A robot's forearm joins the elbow to the wrist and encloses two wrist motors, cables and an air hose. Measured in x from the elbow axis, and in y and z from the roll axis 120 mm above it, it meets a hub at x = 216 (58 mm spigot, 6 mm pin at z = 38, eight M8 at y ±36, z ±12 and y ±23, z ±30) and at x = 688 carries the wrist on four M8 at y ±20, z ±48 and two 6 mm dowels at z ±49, where 60 mm square motors reach 118 mm inside at y ±32; on flat sides at y ±78 it takes an outlet box on the left (four M4 at x 398 and 494, z ±37) and a hatch on each side over the motors' plugs (ten M4, x 529 to 643). One M6 inside, at x = 420, y = -48, z = 13, holds the cables' clamp, and one outside, at x = 668, y = 81, z = 32, an air hose's; users' dress packs get three M5 on top, at y = 40 and x 382, 527 and 645, and an M10x1 at the root, square to the skin at x = 225, y = 61, z = 47. Peak loads are 1,225 N m in bending and 170 N m in twist; it is hosed daily to IP67, and 1,200 are needed a year.

Weight here loads every joint behind it, so the forearm is a closed aluminium tube with 6 mm walls. The hollow is wider than its ends, so it is sand cast round a core.

The root is 156 mm across and ends in a 16 mm floor for the hub's screws. In bending, the furthest screw takes 1,225,000 × 30 / 4,138 mm² ≈ 9 kN, inside an M8's preload of about 15 kN. From there the tube slims to 112 mm high.

The front opening, 136 by 76 mm, admits both motors side by side. It also leaves a straight way for a long driver to all eight hub screws.

Windows of about 100 by 58 mm on both sides reach the motors' plugs, and a third lies under the outlet box. Each has a milled seat for its cover.

The wrist's lower dowel has a round hole and the upper one a slot, so that the pitch of the two need not match exactly. An O-ring groove seals the root.

The model, in CadQuery:

```python
"""Forearm."""

import math
import cadquery as cq

STOCK, DRAFT, PRINT = 3, 1.5, 30  # machining stock, degrees of draft, length of a core print
LEAD_IN = 0.5
SLOT_PLAY, SLOT_RUN = 0.05, 0.3  # a dowel's slot: its width over the nominal size (D10), and its run to either side
PITCH = {4: 0.7, 5: 0.8, 6: 1, 8: 1.25}
CLEARANCE = {8: 9}
GROOVE = (2.8, 1.55)  # width and depth of an O-ring's groove
PLUG_PITCH, PLUG_LENGTH = 1, 8  # DIN 906, M10
FOREARM_ROOT = 216
HUB_PILOT = 58
HUB_PCD = 76
HUB_O_RING = 88
FOREARM_WALL = 6
FOREARM_FLOOR = 232
FOREARM_END = 688
FOREARM_SIDE = 78
FOREARM_ROWS = [(213, -78, 78, -78, 78, 2), (275, -77, 77, -77, 77, 2), (375, -62, 62, -70, 72, 2.6), (470, -59, 59, -68, 72, 3.1),
                (570, -56, 56, -72, 74, 3.4), (678, -59, 59, -86, 86, 4), (691, -59, 59, -86, 86, 4)]
FOREARM_MOUTH = (68, 38)  # half the width and height of its open end
FOREARM_THREADS, FOREARM_PLUG = [(382, 40, 52), (527, 40, 50.5), (645, 40, 53)], (225, 38)  # plugged threads for dress packs; the one at the root: place, angle
# covers: x of the corners' centres, their z to either side, and their radius
OUTLET_BOX = (398, 497, 34, 10)
OUTLET_SCREWS = [(x, z) for x in (398, 494) for z in (-37, 37)]
FOREARM_HATCH = (532, 640, 34, 10)
HATCH_END_SCREWS = [(529, 0), (643, 0)]
HATCH_SCREWS = [*HATCH_END_SCREWS, *((HATCH_END_SCREWS[0][0] + 38 * k, z) for k in range(4) for z in (-37, 37))]
FORK_SCREWS, FORK_DOWELS = [(y, z) for y in (-20, 20) for z in (-48, 48)], [(0, -49), (0, 49)]
PORT_START, PLUG_SUNK = 2, 1
PORT_SKIN = 77
PILLAR, HOSE_FOOT = (420, -48, 13), (668, 81, 32)  # feet of the clamps


def polar(radius, angle):
    return radius * math.cos(math.radians(angle)), radius * math.sin(math.radians(angle))


def corners(x, y):
    return [(x, y), (-x, y), (-x, -y), (x, -y)]


def grown(cover, by):
    x0, x1, z, r = cover
    return x0, x1, z, r + by


def window(cover):
    """The opening inside an oblong cover."""
    x0, x1, z, r = cover
    return x0 + 13, x1 - 13, z - 14, r


def side_plane(x, z, y0, y1):
    """A workplane at y0 that faces y1."""
    return cq.Workplane(cq.Plane((x, y0, z), (1, 0, 0), (0, math.copysign(1, y1 - y0), 0)))


def pad(cover, y0, y1, taper=DRAFT):
    """An oblong boss from y0 to y1."""
    x0, x1, z, r = cover
    face = cq.Sketch().rect(x1 - x0 + 2 * r, 2 * (z + r)).vertices().fillet(r)
    return side_plane((x0 + x1) / 2, 0, y0, y1).placeSketch(face).extrude(abs(y1 - y0), taper=taper)


def post(x, z, r, y0, y1, edge):
    """A drafted round boss from y0 to y1, with its far edge rounded."""
    boss = side_plane(x, z, y0, y1).circle(r).extrude(abs(y1 - y0), taper=DRAFT)
    return boss.faces(">Y" if y1 > y0 else "<Y").edges().fillet(edge)


def cross_section(row, slope):
    """A rounded section; its fullness is 2 for an ellipse and 6 for nearly a rectangle. Both halves lean in from the parting."""
    s, a0, a1, y0, y1, fullness = row
    middle, half, edges = (a0 + a1) / 2, (a1 - a0) / 2, []
    for high in (y1, y0):
        lean = min(slope * abs(high), 0.6 * half)
        turns = [k * math.pi / 400 for k in range(401)]
        rise = [abs(math.sin(t)) ** (2 / fullness) if 0 < k < 400 else 0 for k, t in enumerate(turns)]
        fine = [cq.Vector(s, high * r, middle + (half - lean * r) * math.copysign(abs(math.cos(t)) ** (2 / fullness), math.cos(t)))
                for t, r in zip(turns, rise)]
        run = [0]
        for a, b in zip(fine, fine[1:]):
            run.append(run[-1] + (b - a).Length)
        spots, i = [fine[0]], 0
        for k in range(1, 12):
            at = run[-1] * k / 12
            while run[i + 1] <= at:
                i += 1
            spots.append(fine[i] + (fine[i + 1] - fine[i]) * ((at - run[i]) / (run[i + 1] - run[i])))
        spots.append(fine[-1])
        ends = [cq.Vector(0, sign * high, -lean).normalized() * (run[-1] / 12) for sign in (1, -1)]
        edges.append(cq.Edge.makeSpline(spots, tangents=ends, parameters=list(range(13)), scale=False))
    return cq.Wire.assembleEdges(edges)


def evened(rows, count=24):
    """Rows at even steps, on curves that pass through the given ones without overshoot."""
    steps = [math.hypot(b[0] - a[0], max(abs(v - u) for u, v in zip(a[1:5], b[1:5]))) for a, b in zip(rows, rows[1:])]
    rates = [[(v - u) / h for u, v in zip(a, b)] for a, b, h in zip(rows, rows[1:], steps)]
    slopes = [rates[0], *([2 * p * q / (p + q) if p * q > 0 else 0 for p, q in zip(a, b)] for a, b in zip(rates, rates[1:])), rates[-1]]
    result = []
    for i in range(count):
        s, k = i * sum(steps) / (count - 1), 0
        while k < len(steps) - 1 and s > steps[k]:
            s, k = s - steps[k], k + 1
        t, h = s / steps[k], steps[k]
        result.append([(1 + 2 * t) * (1 - t) ** 2 * a + t * (1 - t) ** 2 * h * p + t * t * (3 - 2 * t) * b + t * t * (t - 1) * h * q
                       for a, b, p, q in zip(rows[k], rows[k + 1], slopes[k], slopes[k + 1])])
    return result


def sculpted(rows, wall=0):
    """A smooth solid through the rows, or with wall the room inside it."""
    rows = evened([(s, a0 + wall, a1 - wall, y0 + wall, y1 - wall, fullness) for s, a0, a1, y0, y1, fullness in rows])
    steep = [min(math.hypot(1, max(abs(b[1] - a[1]), abs(b[2] - a[2])) / (b[0] - a[0])), 4) for a, b in zip(rows[:1] + rows, rows[1:] + rows[-1:])]
    loft = cq.Solid.makeLoft([cross_section(row, math.tan(math.radians(DRAFT)) * s) for row, s in zip(rows, steep)])
    return cq.Workplane(obj=loft)


def stepped_hole(d, depth, pilot, full):
    """A hole below the origin, with the drilling for it."""
    profile = [(0, 0), (d / 2, 0), (d / 2, -depth), (pilot / 2, -depth), (pilot / 2, -full), (0, -full - 0.3 * pilot)]
    return cq.Workplane("XZ").polyline(profile).close().revolve(360, (0, 0, 0), (0, 1, 0))


def tapped(size, depth, pitch=None):
    pitch = pitch or PITCH[size]
    return stepped_hole(size, depth, round((size - pitch) * 20) / 20, depth + 3 * pitch)


def reamed(d, depth):
    return stepped_hole(d, depth, d - 0.2, depth + 1.5)


def spot_face(d, above):
    return cq.Workplane("XY").circle(d / 2).extrude(above)


def placed(chip, up, spots):
    """Copies of a chip at the spots, with its Z along up."""
    return cq.Compound.makeCompound([chip.val().moved(cq.Plane(spot, None, up).location) for spot in spots])


def forearm_outside():
    return (
        sculpted(FOREARM_ROWS)
        .union(pad(FOREARM_PAD, 20, FOREARM_SIDE + STOCK))
        .union(pad(FAR_PAD, -20, -FOREARM_SIDE - STOCK))
    )


def forearm_room():
    (half, ledge), (_, low, high, _, _, fullness) = FOREARM_MOUTH, FOREARM_ROWS[-1]
    mouth = [(x, low, high, -half - FOREARM_WALL, half + FOREARM_WALL, fullness) for x in (FOREARM_ROWS[-2][0], FOREARM_END + PRINT)]
    room = sculpted([(FOREARM_FLOOR + 2, *FOREARM_ROWS[0][1:]), *FOREARM_ROWS[1:-2], *mouth], FOREARM_WALL)
    for sign in (1, -1):
        lip = [(FOREARM_END + x, sign * z) for x, z in ((-70, high), (-28, ledge), (PRINT + 5, ledge), (PRINT + 5, high))]
        room = room.cut(cq.Workplane("XZ").polyline(lip).close().extrude(FOREARM_SIDE, both=True))
    for x, z in HATCH_END_SCREWS:
        for sign in (1, -1):
            room = room.cut(post(x, z, 9, sign * FOREARM_SIDE, sign * (FOREARM_SIDE - 14.5), 1))
    for x, y, _ in FOREARM_THREADS:
        room = room.cut(cq.Workplane(obj=cq.Solid.makeCone(7, 11, high - ledge, cq.Vector(x, y, ledge - 1))))
    room = room.cut(post(PILLAR[0], PILLAR[2], 11, -75, PILLAR[1] + STOCK, 2))
    room = room.union(cq.Workplane("YZ", origin=(FOREARM_ROOT, 0, 0)).circle(HUB_PILOT / 2 - STOCK).extrude(PRINT, both=True))
    for cover, sign in ((OUTLET_BOX, 1), (FOREARM_HATCH, 1), (FOREARM_HATCH, -1)):
        room = room.union(pad(window(cover), sign * 40, sign * (FOREARM_SIDE + 20)))
    return room


HUB_HOLES, HUB_PIN = [spot for angle in (18, 52) for spot in corners(*polar(HUB_PCD / 2, angle))], (0, HUB_PCD / 2)
FOREARM_PAD = grown((OUTLET_BOX[0], *FOREARM_HATCH[1:]), 2)
FAR_PAD = grown(FOREARM_HATCH, 2)  # a second hatch lies over the J5 motor's plugs

forearm = forearm_outside().cut(forearm_room())

# both ends faced
forearm = forearm.intersect(cq.Workplane("YZ", origin=(FOREARM_ROOT, 0, 0)).rect(400, 400).extrude(FOREARM_END - FOREARM_ROOT))

# seats and screws of the covers
for sign, cover, screws in ((1, FOREARM_PAD, OUTLET_SCREWS + HATCH_SCREWS), (-1, FAR_PAD, HATCH_SCREWS)):
    side = sign * FOREARM_SIDE
    forearm = forearm.cut(pad(grown(cover, 2), side, side + sign * 3 * STOCK, taper=0))
    forearm = forearm.cut(placed(tapped(4, 9), (0, sign, 0), [(x, side, z) for x, z in screws]))

# threads for dress packs
forearm = forearm.cut(placed(spot_face(11, 7), (0, 0, 1), FOREARM_THREADS))
forearm = forearm.cut(placed(tapped(5, 7.5), (0, 0, 1), FOREARM_THREADS))

# the hub's seat with a lead-in, and the back face behind it
seat = [(FOREARM_ROOT, 0), (FOREARM_ROOT, HUB_PILOT / 2 + LEAD_IN), (FOREARM_ROOT + LEAD_IN, HUB_PILOT / 2), (FOREARM_FLOOR, HUB_PILOT / 2),
        (FOREARM_FLOOR, HUB_PCD / 2 + 8), (FOREARM_FLOOR + 6, HUB_PCD / 2 + 8), (FOREARM_FLOOR + 6, 0)]
root = cq.Workplane("YZ", origin=(FOREARM_ROOT, 0, 0))
forearm = (
    forearm.cut(cq.Workplane("XY").polyline(seat).close().revolve(360, (0, 0, 0), (1, 0, 0)))
    .cut(root.circle(HUB_O_RING / 2 + GROOVE[0]).circle(HUB_O_RING / 2).extrude(GROOVE[1]))
    .cut(root.pushPoints(HUB_HOLES).circle(CLEARANCE[8] / 2).extrude(FOREARM_FLOOR - FOREARM_ROOT + STOCK))
    .cut(placed(reamed(6, 10), (-1, 0, 0), [(FOREARM_ROOT, *HUB_PIN)]))
)

# the wrist's screws, a hole for its lower dowel and a slot for its upper one
lower, upper = FORK_DOWELS
slot_width = 6 + SLOT_PLAY
forearm = (
    forearm.cut(placed(tapped(8, 18), (1, 0, 0), [(FOREARM_END, y, z) for y, z in FORK_SCREWS]))
    .cut(placed(reamed(6, 10), (1, 0, 0), [(FOREARM_END, *lower)]))
    .cut(cq.Workplane("YZ", origin=(FOREARM_END, *upper)).slot2D(2 * SLOT_RUN + slot_width, slot_width, 90).extrude(-10))
)

# feet of the clamps
forearm = forearm.cut(placed(spot_face(15, STOCK + 1), (0, 1, 0), [PILLAR, HOSE_FOOT]))
forearm = forearm.cut(placed(tapped(6, 9), (0, 1, 0), [PILLAR, HOSE_FOOT]))

# the plugged thread at the root
level, angle = FOREARM_PLUG
plug_thread = tapped(10, PORT_START + PLUG_SUNK + PLUG_LENGTH + 2 * PLUG_PITCH, PLUG_PITCH)
forearm = forearm.cut(placed(plug_thread, (0, *polar(1, angle)), [(level, *polar(PORT_SKIN + PORT_START, angle))]))

result = forearm
```
